- One of a row of small rollers that keep a robot's rubber track from being pushed up between its end wheels.
- Runs on a shoulder screw: shoulder 5 mm in diameter and 5 long, head 8.5 in diameter and 1.8 high.
- Datum is the face that the screw is driven into. The track's edge lies 12 mm out from it.
- Rolls on the tips of the track's inner teeth, 9.5 mm below the screw's axis. Teeth every 10 mm, tips 2.6 wide.
- The next roller's axis is 25 mm away.
- Worst load: half the robot on one stair edge, 211 N. Top speed 1.8 m/s.
- Mud, grit and water; nobody will grease it.
- 3,840 a year.

Without grease and in water, a plain plastic bore is simpler than a ball bearing, so the roller is turned from acetal rod, which doesn't rust and runs dry on steel. The axis height sets the diameter at 19 mm. Over the 7.4 mm gaps between tooth tips it then dips only 0.75 mm.

The roller is 6.3 mm wide and stays well inside the track's edge. The screw's head sinks into a 9 mm recess. That leaves a 4.6 mm web on the 5 mm shoulder, so the roller keeps 0.4 mm of end play when the screw is tight. The bore is 5.1 mm.

The bore's two 0.4 mm chamfers leave 3.8 mm of it to bear. At 211 N that is 211 / (5 × 3.8) = 11 MPa, which is modest for a slow load on a stair. Wear at full speed in grit has to be tested.

The part in CadQuery (millimetres):

```python
"""Track roller."""

import cadquery as cq

ROLLER_D = 19
ROLLER_W = 6.5

# section of (radius, z), revolved about Z
roller = (
    cq.Workplane("XZ")
    .polyline([
        (5.1 / 2, 0.2),
        (ROLLER_D / 2, 0.2),
        (ROLLER_D / 2, ROLLER_W),
        (9 / 2, ROLLER_W),
        (9 / 2, 4.8),
        (5.1 / 2, 4.8),
    ])
    .close()
    .revolve(360, (0, 0), (0, 1))
)

# lead-in chamfer on every outside corner, leaving the foot of the counterbore sharp
roller = (
    roller.edges("%CIRCLE")
    .filter(lambda e: abs(e.radius() - 9 / 2) > 0.01 or e.Center().z > 5)
    .chamfer(0.4)
)

result = roller
```
